This part scrubs a pool's floor and walls and helps to drive the robot. Two sit end to end on each roller.

Interfaces, with lengths from the end nearest the roller's middle:
- Roller tube: 63 mm outside diameter, smooth. Up to 165 mm of length is free.
- Sponge ring: 60 mm long, 91 mm bore, 104 mm outside. It must sit from 90 to 150 mm, held against sliding both ways.
- The floor is 52 mm from the axis, and the hull 55 mm.

Drive: at worst, one roller takes the motor's whole 6 N·m, so each of its two brushes must pass 3 N·m from the tube without slipping. The roller turns both ways at 46 rpm.

Worn brushes are replaced without special tools. Chlorine, salt and sun must not harden them. Make 24,000 a year.

EPDM stands chlorine and sunlight and stays soft. It also lets the brush hold by its own stretch: the bore is 61.6 mm on a 63 mm tube. With a modulus of 4 MPa and a friction of 0.5, the 3.2 mm sleeve should pass about 4.5 N·m against the 3 needed. A wet test must confirm it.

Twelve straight fins, 2 mm thick, reach 103.6 mm diameter. Stretching on the tube pushes them out a little further, so they touch the floor. Between them stand twelve zigzag ribs, level with the fins, which scrub across the direction of travel. Ribs 4 mm lower would miss a flat floor by about 3.5 mm: stretched on the tube, they would reach only 48.5 mm from the axis. The level ribs reach about 52.9 mm at their bends, which leaves 2 mm to the hull.

From 90 to 150 mm the fins and ribs drop to 92 mm diameter. Three hoops make that seat round, and the 91 mm sponge ring grips it. The full-height fins on both sides keep the ring in place.

The sleeve is press moulded at its full length of 164.5 mm. The tool parts in four sectors, and the fins that lie across a sector's draw fold over as it opens.

The part in CadQuery (millimetres):

```python
"""Brush."""

import cadquery as cq

TUBE_D = 63
MIDDLE_W = 14
BRUSH_D, BRUSH_BASE_D, BRUSH_FINS, BRUSH_L = 103.6, 68, 12, 164.5
FOAM_BORE = 92
FOAM_W = 60
FOAM_X = 97

BRUSH_BORE = TUBE_D - 1.4  # it is stretched onto the tube
BRUSH_SEAT = FOAM_X - MIDDLE_W / 2  # where the sponge ring starts, from the brush's inner end
BRUSH_ZIGZAG = [(5 * (-1) ** k, 2 + k * (BRUSH_L - 4) / 15) for k in range(16)]


def make_brush():
    base, tip, seat, seat_end = BRUSH_BASE_D / 2, BRUSH_D / 2, FOAM_BORE / 2, BRUSH_SEAT + FOAM_W
    brush = (
        cq.Workplane("XY")
        .polarArray((base - 1 + tip) / 2, 0, 360, BRUSH_FINS)
        .rect(tip - base + 1, 2)
        .extrude(BRUSH_L)
    )
    # a zigzag scrubbing rib between each two fins, as tall as they are, so that it meets the floor
    zigzag = [(y - 1.1, z) for y, z in BRUSH_ZIGZAG] + [(y + 1.1, z) for y, z in BRUSH_ZIGZAG[::-1]]
    rib = cq.Workplane("YZ").workplane(offset=base - 1.5).polyline(zigzag).close().extrude(tip - base + 1.5)
    for k in range(BRUSH_FINS):
        brush = brush.union(rib.rotate((0, 0, 0), (0, 0, 1), (k + 0.5) * 360 / BRUSH_FINS))
    # fins and ribs are moulded low under the sponge ring, and three hoops make its seat round
    ring = (
        cq.Workplane("XZ")
        .polyline([(seat, BRUSH_SEAT), (seat, seat_end), (tip + 1, seat_end + 2), (tip + 1, BRUSH_SEAT - 2)])
        .close()
        .revolve(360, (0, 0, 0), (0, 1, 0))
    )
    brush = brush.cut(ring)
    for k in (1, 3, 5):
        z = BRUSH_SEAT + FOAM_W * k / 6
        brush = brush.union(cq.Workplane("XY", origin=(0, 0, z - 1)).circle(seat).extrude(2))
    brush = brush.union(cq.Workplane("XY").circle(base).extrude(BRUSH_L))
    return brush.cut(cq.Workplane("XY").circle(BRUSH_BORE / 2).extrude(BRUSH_L))


result = make_brush()
```
